Please design the link between a crane handle's load shaft and its hook. Datum is the shaft's lower shoulder; distances run down.

The shaft ends in an M16 thread, 24 long with a 3.5 relief at the shoulder. It is tightened to 60 N m and must not work loose as the load turns. While it is tightened, an 8 mm hexagon key holds the shaft from below, through this piece.

The hook's eye is 12 thick and 28 across, and swings on a 10 mm pin 57 below the shoulder. The pin has 38 between its head and its circlip.

On top stands a spring 26.5 across. Round it, the sliding grip comes down and must be stopped here; its flat end face is 56 outside and 28.6 inside.

The rope pulls 1.0 kN, at most 1.5 kN. Sweaty and oily hands touch the piece daily, and paint would chip. 200 a year.

Bare hands and no paint point to stainless steel; 304 is strong enough here. It starts as a turned bar, 56 across and 71 long. The 56 gives the grip a broad stop round the spring.

The M16 thread is 29 deep, and the shaft fills 20.5 of it. Below it a 14 mm hole runs on into the fork, so the 8 mm key, 9.2 over its corners, passes straight up to the shaft. An M6 screw from the side, 14 down, locks the thread.

The fork is milled. Its slot is 13 wide for the 12 mm eye and 32 high, which leaves 4 mm above the eye as it swings. The outer flats are 38 apart to suit the pin, and a spanner can hold them during tightening. Each ear is 12.5 thick, so the pin presses with 1,500 / (2 × 12.5 × 10) = 6 MPa.

The part in FreeCAD (millimetres):

```python
"""Coupling."""

import FreeCAD as App
import Part
from FreeCAD import Vector

TAP_DRILL = {3: 2.5, 4: 3.3, 5: 4.2, 6: 5, 8: 6.8, 10: 8.5, 12: 10.2, 16: 14, 20: 17.5}
TOOL_THREAD = 24
COUPLING_D, COUPLING_H, FORK, FORK_SLOT, HOOK_PIN, COUPLING_LOCK = 56, 71, (38, 35), (13, 32), 57, 14
COUPLING_THREAD, COUPLING_LOCK_TURN, HOOK_PIN_D = TOOL_THREAD + 5, 60, 10
X, Y, Z = Vector(1, 0, 0), Vector(0, 1, 0), Vector(0, 0, 1)


def radial(turn, radius, height):
    """A place on a round piece's side, z pointing outward and y upward."""
    side = App.Placement(Vector(radius, 0, height), App.Rotation(Y, Z, X))
    return App.Placement(Vector(), App.Rotation(Z, turn)) * side


def bore(d, depth, place=App.Placement()):
    """A blind hole, downward from a place."""
    return Part.makeCylinder(d / 2, depth, Vector(0, 0, -depth)).transformed(place.toMatrix())


def slot(width, height, y=0):
    """A slot along x, upward from the coupling's lower end, centred on y."""
    return Part.makeBox(2 * COUPLING_D, width, height, Vector(-COUPLING_D, y - width / 2, -COUPLING_H))


coupling = Part.makeCylinder(COUPLING_D / 2, COUPLING_H, Vector(0, 0, -COUPLING_H))
coupling = coupling.makeChamfer(1, [e for e in coupling.Edges if isinstance(e.Curve, Part.Circle)])
coupling = coupling.cut(bore(16, COUPLING_THREAD))  # M16
coupling = coupling.cut(bore(TAP_DRILL[16], COUPLING_H - FORK_SLOT[1] + 1))
coupling = coupling.cut(slot(*FORK_SLOT))
for y in (-FORK[0], FORK[0]):
    coupling = coupling.cut(slot(*FORK, y))
coupling = coupling.cut(bore(HOOK_PIN_D, 2 * COUPLING_D, radial(-90, COUPLING_D, -HOOK_PIN)))
coupling = coupling.cut(bore(6, COUPLING_D, radial(COUPLING_LOCK_TURN, COUPLING_D, -COUPLING_LOCK)))  # M6

result = coupling
Part.show(result)
```
